- Air lifts this piston to free a cylinder's end lock; a spring drops it to lock.
- Datum: floor of its 8 mm bore, z = 0 upward.
- Guide below: a slot 4.5 x 6 mm with 0.5 mm corner radii, from z = 0 to -6.5.
- Down, the tip must stand at z = -9.2, in a groove with flat flanks. Lifted 2 mm, it is clear.
- Upper stop: a washer with a 6 mm hole, underside at z = 6.8.
- Seal: U-cup 5 x 8 x 2, to be slipped on from below.
- Spring: 4.5 mm inside, 5.5 mm outside, 4 to 5 N.
- Hand release: an M2.5 bolt from above, reaching down to z = 0.8.
- Load: 550 N on one flat of the nose, centred 1.9 mm below the guide.
- Air, sometimes moist: 0.15 to 1 MPa must lift the piston; at 0.05 MPa the spring must still drop it.
- Yearly need: 5,000.

The nose carries 550 N as a short cantilever, so stem and head are one piece of 16MnCr5. Flats on the stem give the groove's flank a face to bear on instead of a line. At the guide's end the bending stress is 550 x 1.9 / 15 = 70 MPa.

The stem is turned, case hardened and ground to 5.90 mm with flats 4.40 mm apart. Hard chrome, 0.01 mm a side, then leaves 0.08 mm of play in the slot. The tip's edges are broken by 0.2 mm.

A 6.8 mm foot rests on the bore's floor, and its chamfer helps the seal stretch over it into a 5 mm groove. The 7.8 mm head above has its top at z = 4.8, so it meets the washer after exactly 2 mm.

A 4.2 mm hub centres the spring and passes the washer. It is tapped M2.5, 7.5 mm deep, for the release bolt.

The part in build123d (millimetres):

```python
"""Lock piston. Here z = 0 is its tip, which stands 9.2 mm below the bore's floor when locked."""

from math import radians, tan
from build123d import *

AXIS_Z = 24
EDGE = 0.3  # broken edges
SEAL_SLOPE = 30  # of the lead-ins that a seal passes
DRILL_POINT = 140
TAP_DRILL = {2.5: 2.05, 3: 2.5, 8: 6.8, 12: 10.2}
HOLDER_Z = 40.5
HOLDER_T = 5.5
LOCK_BORE_DEPTH = 8.5
NOSE_D = 6
NOSE_FLATS = 4.5
CAP_Z = HOLDER_Z + HOLDER_T
TAIL_D = 12
ENGAGEMENT, CATCH_EDGE = 1.7, 0.2  # of the lock's nose in the groove, both edges broken; lifted, it clears the tail by 0.3
NOSE_Z = AXIS_Z + TAIL_D / 2 - ENGAGEMENT
STEM_L = CAP_Z - LOCK_BORE_DEPTH - NOSE_Z
STEM_PLAY, LOCK_CHROME = 0.08, 0.01
STEM_D, STEM_FLATS = (size - STEM_PLAY - 2 * LOCK_CHROME for size in (NOSE_D, NOSE_FLATS))
FOOT_D, FOOT_H, FOOT_LEAD = 6.8, 1, 0.4  # the seal goes on over the foot, stretched by two fifths
LOCK_HEAD_D, LOCK_HEAD_H, HUB_D, HUB_H = 7.8, 1.5, 4.2, 2.5
LOCK_GROOVE_D = 5
LOCK_GROOVE_W = 2.3
LOCK_HEAD_AT = STEM_L + FOOT_H + LOCK_GROOVE_W
LOCK_HEAD_TOP = LOCK_HEAD_AT + LOCK_HEAD_H
RELEASE_THREAD, RELEASE_DRILL = 7.5, 8.5
RELEASE_M = 2.5


def point_length(d, angle=DRILL_POINT):
    """Length of a drill's cone."""
    return d / 2 / tan(radians(angle / 2))


def lead_length(size):
    """Length of a seal's lead-in that opens by size a side."""
    return size / tan(radians(SEAL_SLOPE))


def stepped_hole(steps, sink=0.0, point=False, for_seal=False, angle=DRILL_POINT):
    """A hole down from z = 0 through steps of (diameter, depth), with a countersink or a seal's lead-in, and a drill's point."""
    outline, top = [(0, 0), (steps[0][0] / 2 + sink, 0)], lead_length(sink) if for_seal else sink
    for d, depth in steps:
        outline += [(d / 2, -top)] * bool(top) + [(d / 2, -depth)]
        top = depth
    outline.append((0, -top - point * point_length(steps[-1][0], angle)))
    with BuildPart(mode=Mode.PRIVATE) as hole:
        with BuildSketch(Plane.XZ):
            Polygon(*outline, align=None)
        revolve(axis=Axis.Z)
    return hole.part


def tapped_hole(m, thread, drill):
    return stepped_hole([(m, thread), (TAP_DRILL[m], drill)], EDGE, point=True)


def rims(part, *circles):
    """The circular edges about the z axis at each (diameter, z)."""
    return [e for e in part.edges().filter_by(GeomType.CIRCLE) for d, z in circles
            if abs(2 * e.radius - d) < 1e-3 and (e.arc_center - Vector(0, 0, z)).length < 1e-3]


top = LOCK_HEAD_TOP + HUB_H
with BuildPart() as piston:
    with BuildSketch():  # stem, with a flat toward each flank of the groove
        Circle(STEM_D / 2)
        Rectangle(STEM_FLATS, NOSE_D, mode=Mode.INTERSECT)
    extrude(amount=STEM_L)
    chamfer(piston.edges().group_by(Axis.Z)[0], CATCH_EDGE)
    with BuildSketch(Plane.XZ):
        Polygon((0, STEM_L), (FOOT_D / 2, STEM_L), (FOOT_D / 2, STEM_L + FOOT_H), (LOCK_GROOVE_D / 2, STEM_L + FOOT_H),
                (LOCK_GROOVE_D / 2, LOCK_HEAD_AT), (LOCK_HEAD_D / 2, LOCK_HEAD_AT), (LOCK_HEAD_D / 2, LOCK_HEAD_TOP),
                (HUB_D / 2, LOCK_HEAD_TOP), (HUB_D / 2, top), (0, top), align=None)
    revolve(axis=Axis.Z)
    chamfer(rims(piston, (FOOT_D, STEM_L)), FOOT_LEAD)
    chamfer(rims(piston, (HUB_D, top)), EDGE)
    fillet(rims(piston, (LOCK_GROOVE_D, STEM_L + FOOT_H), (LOCK_GROOVE_D, LOCK_HEAD_AT)), EDGE)
    with Locations((0, 0, top)):
        add(tapped_hole(RELEASE_M, RELEASE_THREAD, RELEASE_DRILL), mode=Mode.SUBTRACT)

result = piston.part
```
